- Ties the tops of a lift's post and column together and guides the upper end of its lead screw.
- Datum: centre of the post's top face; x points away from the carousel, y toward the column.
- Post: M5 threads at y -7.5 and 7.5.
- Column, top at the same height: M5 threads at x -1, y 103 and 129.
- Lead screw: axis at x -2, y 150. Its 6 mm journal runs in a bush 10 mm outside, pressed in from below, with a 14 mm flange.
- A cable chain moves up and down through this level, between x -13.3 and 3.3, y 15 and 86. It must not rub.
- The hood's wall stands at x 38.5.
- Force between column and post: 5 N along y, from the handler's overhang.
- The screw turns at 600 rpm, in room air.
- One in each machine, 150 a year.

Since the chain rises exactly between post and column, the tie has to go round it. The part is a C-shaped plate, 8 mm thick, milled from 6061-T6. Its notch runs from y 14 to 92 and back to x 6, which clears the chain by 0.75 mm at its fixed leg, 6 mm at its moving leg and 2.7 mm at its side.

The neck beside the notch is 16 mm wide. The 5 N pull passes 14 mm to one side of it and bends it with only 5 x 14 / (8 x 16² / 6) = 0.2 MPa.

The bush's 10 mm seat is reamed for a press fit, with at least 5 mm of metal round it. It sits in the same plate as the column's screws, so the lead screw's upper end is held from the column that carries the rail. The four screw holes are 5.5 mm for M5. That play of 0.25 mm each way lets the bush settle on the screw before the plate is tightened.

CAD program (FreeCAD, mm):

```python
"""Crosspiece; x starts at the carousel's axis, so the brief's datum, the centre of the post's top face, lies at (278, 0, 0)."""

import FreeCAD as App
import Part
from FreeCAD import Vector

POST_X = 278
POST_T = 20
CROSS_T = 8
POST_Y = 0
POST_SCREWS = (-7.5, 7.5)
SEAT_H = 1
COLUMN_X = POST_X - SEAT_H
COLUMN_Y = 116
COLUMN_TOP_SCREWS = (-13, 13)
RAIL_X = POST_X - POST_T / 2
LEAD_AT = (276, 150)
BUSH_D = 10
NOTCH_X, NOTCH_Y = 284, (14, 92)  # in the crosspiece
CLEAR = {2: 2.4, 3: 3.4, 4: 4.5, 5: 5.5}

CROSS_SCREWS = [(POST_X, POST_Y + y) for y in POST_SCREWS] + [(COLUMN_X, COLUMN_Y + y) for y in COLUMN_TOP_SCREWS]

x0, x1, y0, y1 = RAIL_X - 2, NOTCH_X + 16, POST_Y - 24, LEAD_AT[1] + 10
plan = [
    (x0 - 10, y0),
    (x1, y0),
    (x1, y1),
    (x0, y1),
    (x0, NOTCH_Y[1]),
    (NOTCH_X, NOTCH_Y[1]),
    (NOTCH_X, NOTCH_Y[0]),
    (x0 - 10, NOTCH_Y[0]),
]  # the chain rises through its notch
outline = Part.makePolygon([Vector(x, y, 0) for x, y in plan + plan[:1]])
cross = Part.Face(outline).extrude(Vector(0, 0, CROSS_T))
cross = cross.makeFillet(4, [e for e in cross.Edges if e.BoundBox.ZLength > CROSS_T / 2])

holes = [Part.makeCylinder(CLEAR[5] / 2, CROSS_T, Vector(x, y, 0)) for x, y in CROSS_SCREWS]
holes.append(Part.makeCylinder(BUSH_D / 2, CROSS_T, Vector(*LEAD_AT, 0)))  # H7; the bush is sold oversize to press into it
cross = cross.cut(holes)

result = cross
Part.show(result)
```
